All supplies enter an oven cabinet through this panel, low in its rear face. It bears the pull of hoses and of the mains plug. Datum: floor under the cabinet's middle; x right as seen from the cabinet's front, z up, mm.

- Frame tubes lie flush behind it: rails at z 108 to 148 and 290 to 330, posts from x ±409 outward.
- M5 nuts in them: x ±419 at z 220; x -360, 0, 360 at z 128.
- Side panels end at x ±426; the panel above starts at z 300.5.
- On the line z 200: M24 bulkhead fittings at x -345, -278, -120 and 40; a 22 mm network socket at 140; an M12 vent at 215; a mains inlet at 300 with a 52 mm body and four M4 screws on 60 square; an M4 earth stud at 370.
- Indoors, dry, near room temperature, but the fitting at x -345 passes steam at times. 120 a year.

Frame tubes back all four edges against a push, so the panel can be a flat sheet with no folds. Only a strip 142 mm high, between the two rails, then spans free. A pull sets the thickness: 100 N on the fitting at x -120, between screws 360 mm apart, would bend the 175 mm of sheet beside its hole to about 270 MPa in 1 mm DC01, which may yield at 140. The sheet is therefore 2 mm thick, which brings that to about 70 MPa. The nuts in the lower rail and the posts would leave the top edge free, so three tabs 25 mm wide reach up to z 320, with screws at x -360, 0 and 360, z 310. The frame's designer is asked for M5 nuts there in the upper rail, and the designer of the panel above for three notches round the tabs, 28 mm wide and up to z 321. The fittings stand 1 mm further out than on 1 mm sheet, so the pipes' designer is asked to let the tubes behind them reach 1 mm further. Powder coating matches it to a painted cabinet.

It measures 851 x 200 mm without the tabs. That leaves 0.5 mm to the side panels and to the panel above, while the top edge still laps the upper rail by 10 mm.

One laser program cuts every opening, so the row of fittings needs no drilling jig. Fittings get close holes, 24.5 mm for M24 and 12.5 mm for M12, because their nuts must bear all round. The mains body passes a 55 mm hole. The eight frame screws get 6.5 mm holes for M5, since the nuts sit in a weldment. The earth stud is pressed into a 4 mm hole.

The model, in FreeCAD:

```python
"""Utility panel. Its outer face lies on z = 0 and z runs into the cabinet; the earth stud points that way."""

import FreeCAD as App
import Part
from FreeCAD import Vector

CLEAR, ROOMY = {3: 3.4, 4: 4.5, 5: 5.5, 6: 6.6, 8: 8.5, 12: 12.5, 16: 16.5, 24: 24.5}, {4: 5.5, 5: 6.5, 6: 8}  # holes for a thread; roomy across bends and on weldments
CLINCH_HOLE = 4  # for an M4 stud
BUTTON_HOLE = 22.3  # IEC 60947-5-1
WIDTH = 900
UNDERSIDE = 100
SKIN = 1  # the casing's other sheets
PANEL_T = 2  # this panel bears the pull of hoses and plug
SIDE_X = WIDTH / 2
RETURN = 24  # side panels' flanges round the frame
INFILL = WIDTH - 2 * RETURN - 1  # roof, front plate and rear panels lie between them
UTILITY_TOP = 300
TAB_W, TAB_H = 25, 20  # three tabs hold the top edge to the upper rail
MAINS_HOLES = 60
MAINS_CUT = 55
MAINS_X = 300
VENT_X = 215
NETWORK_X = 140
PAD_T = 8
TUBE = 40
POST_X = SIDE_X - SKIN - TUBE / 2
BASE_Z = UNDERSIDE + PAD_T + TUBE / 2
RAIL_HOLES = (-360, -180, 0, 180, 360)  # M5 along each cross rail
POST_HOLES = (220, 470, 720, 970, 1220, 1470)
INNER_ROW = POST_X - 10
METER_X = (40, 104)
DUCT_X = 278  # the water return's fitting lies at -DUCT_X
LINE_Z = 200
WATER_X = -120
FEED_X = -345
SIDES = (-1, 1)


def corners(across, high):
    return [(a * across / 2, b * high / 2) for a in SIDES for b in SIDES]


# Places are (x, z) in the machine; the panel's y runs up from UNDERSIDE
MAINS_INLET = (MAINS_X, LINE_Z)
VENT = (VENT_X, LINE_Z)
NETWORK = (NETWORK_X, LINE_Z)
MAINS_SCREWS = [(MAINS_X + u, LINE_Z + v) for u, v in corners(MAINS_HOLES, MAINS_HOLES)]
THIRDS = RAIL_HOLES[::2]
UTILITY_SCREWS = [*[(s * INNER_ROW, POST_HOLES[0]) for s in SIDES], *[(x, z) for x in THIRDS for z in (BASE_Z, UTILITY_TOP + TAB_H / 2)]]
PURGE_X = METER_X[0]
INLETS = [(x, LINE_Z) for x in (PURGE_X, WATER_X, -DUCT_X, FEED_X)]  # nitrogen, water, its return, the drain that passes steam
EARTH_STUD = (MAINS_X + 70, LINE_Z)


def holes(places, d):
    """Cutters for holes through the panel at these places."""
    return [Part.makeCylinder(d / 2, PANEL_T + 2, Vector(x, z - UNDERSIDE, -1)) for x, z in places]


panel = Part.makeBox(INFILL, UTILITY_TOP - UNDERSIDE, PANEL_T, Vector(-INFILL / 2, 0, 0))
tabs = [Part.makeBox(TAB_W, TAB_H, PANEL_T, Vector(x - TAB_W / 2, UTILITY_TOP - UNDERSIDE, 0)) for x in THIRDS]
panel = panel.fuse(tabs).removeSplitter()
panel = panel.cut([
    *holes(UTILITY_SCREWS, ROOMY[5]),
    *holes(INLETS, CLEAR[24]),
    *holes([MAINS_INLET], MAINS_CUT),
    *holes(MAINS_SCREWS, CLEAR[4]),
    *holes([VENT], CLEAR[12]),
    *holes([NETWORK], BUTTON_HOLE),
    *holes([EARTH_STUD], CLINCH_HOLE),
])

result = panel
Part.show(result)
```
